Needed: the bracket that turns with a robot joint and passes its load to the next limb. One shape serves twelve places in each robot, 18,000 a year.

Datum: the servo's shaft. Sizes in mm.
- The servo has a driven disc on one side and a free-running disc on the other. Their outer faces are 52.5 apart. Each disc is 19.5 across, with four pilot holes for 2 mm screws on a 14 circle.
- A centre screw in each disc is driven after this part is on.
- The next bracket has a flat face 23 from the shaft, square to the limb, with four 2.3 holes at ±4.95 by ±4.95 about the middle between the discs.
- In two of the twelve places, at the shoulders, another servo's driven disc takes the place of that bracket. It has pilot holes for 2 mm screws at the same four points, and drives this part with up to 1.7 N m. Its centre screw is already in, with a head 5.6 across that stands 2.4 proud.
- The near end of the servo case swings inside, with corners 14 from the shaft.
- Drive torque 1.7 N m at stall, through the driven disc only. The neighbouring joint can put the same moment across the shaft.
- Dry indoor use, with falls.

Two disc faces and one flat face make a U. At 18,000 a year a press tool pays, so it is pierced and blanked from 2 mm 5052-H32, then bent to an inner radius of 3.

The arms are 23 wide with round ends. Their screw holes are 2.2, a close fit, because four screws carry the drive: 1.7 / (4 × 0.007) = 61 N each. An 8 mm hole in each arm lets the driver reach the centre screw. The same hole in the web clears the screw head on the shoulder's disc. There the web's 2.3 holes carry 61 N a screw too; should the screws slip, 0.15 of play at a radius of 7 lets the joint turn 1.2° each way.

Drive torque sets the sheet. It enters through one arm and twists the web, which is weakest where a pair of bolt holes leaves 18.4 of its width. In a 1.5 sheet free twisting would give 3 × 1,700 / (18.4 × 1.5²) = 123 MPa of shear there, where 5052-H32 yields at about 111. At 2 thick it is 69. Lips along the edges of a 1 mm web would help it against bending only: they need reliefs beside the arms, and the 17.8 left between those would see 287 MPa of shear.

The cross moment then needs no lips. Over arms 54.5 apart it gives 31 N, and 22.3 mm further in, at the bolts, about 700 N mm. That is about 57 MPa of bending in the flat web. With the drive's shear it comes to √(57² + 3 × 69²) = 132 MPa, under the 193 yield. The web's inner face is 21 from the shaft, 7 clear of the case's corners.

The screws into the discs are 6 long: 2 in the sheet and 4 in the disc. A stall test is still needed. Two further holes, 14 from the centre, are spare.

The model, in CadQuery:

```python
"""Yoke. Origin on the web's outer face, midway between the arms; x runs along the servo's shaft, which lies at z = 23."""

import math
import cadquery as cq

SHEET = 2  # the drive torque twists the web
BEND_R = 3
BEND = SHEET + BEND_R  # from the start of a square bend to the outer face beyond it
M2_HOLE = 2.3
DISC_SCREW_HOLE = 2.2  # the close size, where the screws carry a joint's torque
ACCESS_HOLE = 8
CASE_H = 40.5
PCD = 14
HORN_TOP = 6.5
IDLER_TOP = 5.5
DISC_HOLES = [(PCD / 2, 0), (0, PCD / 2), (-PCD / 2, 0), (0, -PCD / 2)]
ARM_W, YOKE_ARM = 23, 23
YOKE_W = CASE_H + HORN_TOP + IDLER_TOP + 2 * SHEET
BOLT = PCD / 2 * math.sqrt(0.5)
WEB_BOLTS = [(BOLT, BOLT), (-BOLT, BOLT), (-BOLT, -BOLT), (BOLT, -BOLT)]
WEB_SPARE = 14

# The outside: arms that end round, and the bends' outer faces
yoke = (
    cq.Workplane("YZ")
    .moveTo(-ARM_W / 2, 0)
    .lineTo(ARM_W / 2, 0)
    .lineTo(ARM_W / 2, YOKE_ARM)
    .threePointArc((0, YOKE_ARM + ARM_W / 2), (-ARM_W / 2, YOKE_ARM))
    .close()
    .extrude(YOKE_W / 2, both=True)
    .edges("|Y")
    .fillet(BEND)
)

# The room between the arms
inside = (
    cq.Workplane("XY", origin=(0, 0, SHEET))
    .box(YOKE_W - 2 * SHEET, 2 * ARM_W, YOKE_ARM + ARM_W, centered=(True, True, False))
    .edges("|Y and <Z")
    .fillet(BEND_R)
)

# The web's bolt holes
web_holes = (
    cq.Workplane("XY")
    .circle(ACCESS_HOLE / 2)
    .pushPoints([*WEB_BOLTS, (-WEB_SPARE, 0), (WEB_SPARE, 0)])
    .circle(M2_HOLE / 2)
    .extrude(SHEET, both=True)
)

# The four holes of a horn, through both arms
arm_holes = (
    cq.Workplane("YZ", origin=(0, 0, YOKE_ARM))
    .circle(ACCESS_HOLE / 2)
    .pushPoints(DISC_HOLES)
    .circle(DISC_SCREW_HOLE / 2)
    .extrude(YOKE_W, both=True)
)

result = yoke.cut(inside).cut(web_holes).cut(arm_holes)
```
